When a module slides into its shelf, its cover must make electrical contact with the shelf's roof, and the module should not rattle. Two of these parts do both jobs, so 200,000 are needed a year.

- Each lies in a seat sunk into the cover: 26 mm long in the sliding direction, 10.4 mm wide, floor 0.8 mm below the cover's top.
- The cover is 1 mm thick. The seat's floor has two openings, each 4.4 mm wide, 8.2 to 12 mm from the middle toward either end.
- Below the seat 2 mm is free.
- The roof is 1.2 mm above the cover's top.
- Before insertion the part should stand 2 to 4 mm above the cover.
- It is rubbed in both directions, must not catch, and must stay on when the module is out.
- Each may press with up to 10 N.
- No screws, rivets or solder.

The part must slide both ways without catching, so it is a symmetrical arch. Hard 301 stainless strip, 0.15 mm thick and 10 mm wide, springs well and does not rust where it rubs.

The arch has a 14 mm radius and stands 3.8 mm over the seat, 3 mm over the cover. The roof presses it down by 1.8 mm. As a beam on a 20 mm span the arch alone then gives about 6 N at 770 MPa, which hard 301 can take; the tongues add to this, as told below. Pressed flat it would be about 24 mm long, so the 26 mm seat never jams it.

Each end is slit into three. The two outer fingers rest on the seat. The middle tongue, 3.4 mm wide, dips through the opening and reaches 2 mm past its outer edge under the cover. It hangs 0.6 mm below the sheet, because the tongues rise as the arch flattens. This does not keep them clear all the way: under the roof the ends turn by about 3 × 1.8 / 20 = 0.27 rad, which would lift the tongues' tips, 4 mm outside the fingers' heels, by about 1.1 mm. From about half of the travel on, the tongues therefore bear on the sheet and bend. That brings each spring to an estimated 8 or 9 N and some 900 MPa, still within the 10 N and what hard 301 can take, but with little to spare. The force must be measured on samples, pressed to the roof's height, before the tool is made. To fit the spring, one squeezes it until both tongues drop in.

The model, in CadQuery:

```python
"""Earthing spring. At each end two fingers lie on the seat, and the tongue between them hooks under it."""

import math
import cadquery as cq

COVER_T = 1
SEAT_L = 26
EYE_X = (8.2, 12)
EARTH_T, EARTH_W, TONGUE_W, SLIT, EARTH_SLOPE, EARTH_R = 0.15, 10, 3.4, 0.4, 36, 14
EARTH_DROP = COVER_T + EARTH_T + 0.6
EARTH_FINGERS, EARTH_TONGUE = ([foot, (EARTH_SLOPE, 1, leg), (-2 * EARTH_SLOPE, EARTH_R, leg), (EARTH_SLOPE, 1, foot)]
                               for foot, leg in ((1.2, 1.3), (1.7, 1.3 + EARTH_DROP / math.sin(math.radians(EARTH_SLOPE)))))


def strip(path, t, width, z):
    """A bent strip along x, centred on the origin, with the underside of its feet at z."""
    x, y, heading = path[0], t / 2, 0
    stations = [(0, y, heading), (x, y, heading)]  # along the middle of the strip
    for angle, radius, length in path[1:]:
        r = math.copysign(radius + t / 2, angle)
        cx, cy = x - r * math.sin(heading), y + r * math.cos(heading)
        for turn in (angle / 2, angle):
            a = heading + math.radians(turn)
            x, y = cx + r * math.sin(a), cy - r * math.cos(a)
            stations.append((x, y, a))
        heading = a
        x, y = x + length * math.cos(heading), y + length * math.sin(heading)
        stations.append((x, y, heading))

    under, over = ([(px - d * math.sin(a), py + d * math.cos(a)) for px, py, a in stations]
                   for d in (-t / 2, t / 2))
    section = cq.Workplane("XZ").moveTo(*under[0])
    for side in (under, over[::-1]):
        if side is not under:
            section = section.lineTo(*side[0])
        section = section.lineTo(*side[1])
        for i in range(2, len(side), 3):
            section = section.threePointArc(side[i], side[i + 1]).lineTo(*side[i + 2])
    return section.close().extrude(width / 2, both=True).translate((-x / 2, 0, z))


slots = (
    cq.Workplane("XY")
    .pushPoints([(s * (EYE_X[0] + SEAT_L) / 2, 0) for s in (-1, 1)])
    .rect(SEAT_L - EYE_X[0], TONGUE_W + 2 * SLIT)
    .extrude(3, both=True)
)

spring = (
    strip(EARTH_FINGERS, EARTH_T, EARTH_W, 0)
    .cut(slots)
    .union(strip(EARTH_TONGUE, EARTH_T, TONGUE_W, -EARTH_DROP))
)

result = spring
```
